The open wrist end of a therapy glove has a raw cloth edge that needs finishing. The glove's cloth is 2 mm thick. Seen from the wrist, with outside sizes, the edge is 84 mm wide: a flat back of 44 mm, a 20 mm radius at each side, 2 mm straight down, then a turn into the palm with a radius of 14 mm on the little finger's side and 11 mm on the thumb's side. From those turns the two palm flaps run on flat for 48 and 45 mm, and overlap.

A strap pad up to 50 mm wide is sewn across the back, over the edge, and must lie flat there. The edge is pulled each time the glove goes on, and it rests on skin. We need 30,000 a year.

The edge has to give when the hand goes in and then return, so the binding is a strip of stretch neoprene fabric, die cut and sewn on.

I butt it against the cloth's edge instead of folding it over. At 2 mm it is as thick as the cloth, so the strap's pad crosses it without a step, and the skin feels no ridge. It stands 6 mm out from the edge.

A cut strip alone would only move the raw edge: its free side is a cut edge too, all 237 mm of it, and it is the one that rests on the skin and is pulled. So an overlock seam 3 mm wide in soft textured nylon thread runs along that side and round both ends. It stretches with the neoprene and beds into it, so the strap's pad still lies flat. It takes half of the strip's 6 mm and leaves the other half for the seam to the cloth. It is sewn after the strip is on the glove and before the strap's pad goes over it.

One piece runs from the end of one flap, over the back, to the end of the other. Along the middle of the cloth that is 48 + 20 + 2 + 30 + 44 + 30 + 2 + 16 + 45, or about 237 mm. A join on the way would make a lump at the wrist. The two corners on the free side are rounded by 1 mm; the sewn side stays square to meet the flaps' ends.

CAD program (CadQuery, mm):

```python
"""Cuff binding. It lies palm side up: the back of the hand is toward -Z. Y starts at the end of the flap on the little finger's side, X at the free edge."""

import cadquery as cq

WRAP_T = 2
HOOK_T = 1
BINDING_W, CUFF_R, PALM_R = 6, 20, 14
THENAR_R = PALM_R - WRAP_T - HOOK_T
CUFF_X = (-34, 50)
FLAP_LAP = (-12, 22)


def binding():
    """The band along the cuff's edge, from one flap's end over the back to the other's."""
    palm_flap = CUFF_X[1] - PALM_R - FLAP_LAP[0]
    back = CUFF_X[1] - CUFF_X[0] - 2 * CUFF_R
    thenar_flap = FLAP_LAP[1] - CUFF_X[0] - THENAR_R
    cuff, palm, thenar = (r - WRAP_T for r in (CUFF_R, PALM_R, THENAR_R))  # inner radii
    band = (
        cq.Workplane("YZ")
        .moveTo(0, WRAP_T / 2)
        # outer side
        .hLine(palm_flap)
        .tangentArcPoint((PALM_R, -PALM_R))
        .vLine(-WRAP_T)
        .tangentArcPoint((-CUFF_R, -CUFF_R))
        .hLine(-back)
        .tangentArcPoint((-CUFF_R, CUFF_R))
        .vLine(WRAP_T)
        .tangentArcPoint((THENAR_R, THENAR_R))
        .hLine(thenar_flap)
        .vLine(-WRAP_T)
        # inner side
        .hLine(-thenar_flap)
        .tangentArcPoint((-thenar, -thenar))
        .vLine(-WRAP_T)
        .tangentArcPoint((cuff, -cuff))
        .hLine(back)
        .tangentArcPoint((cuff, cuff))
        .vLine(WRAP_T)
        .tangentArcPoint((-palm, palm))
        .hLine(-palm_flap)
        .close()
        .extrude(BINDING_W)
    )
    # the flaps' corners at the free edge
    return band.edges("|Z and <X").filter(lambda e: e.Center().z > -THENAR_R).fillet(1)


result = binding()  # once it is on the glove, its free edge and both ends are overlocked, 3 mm wide
```
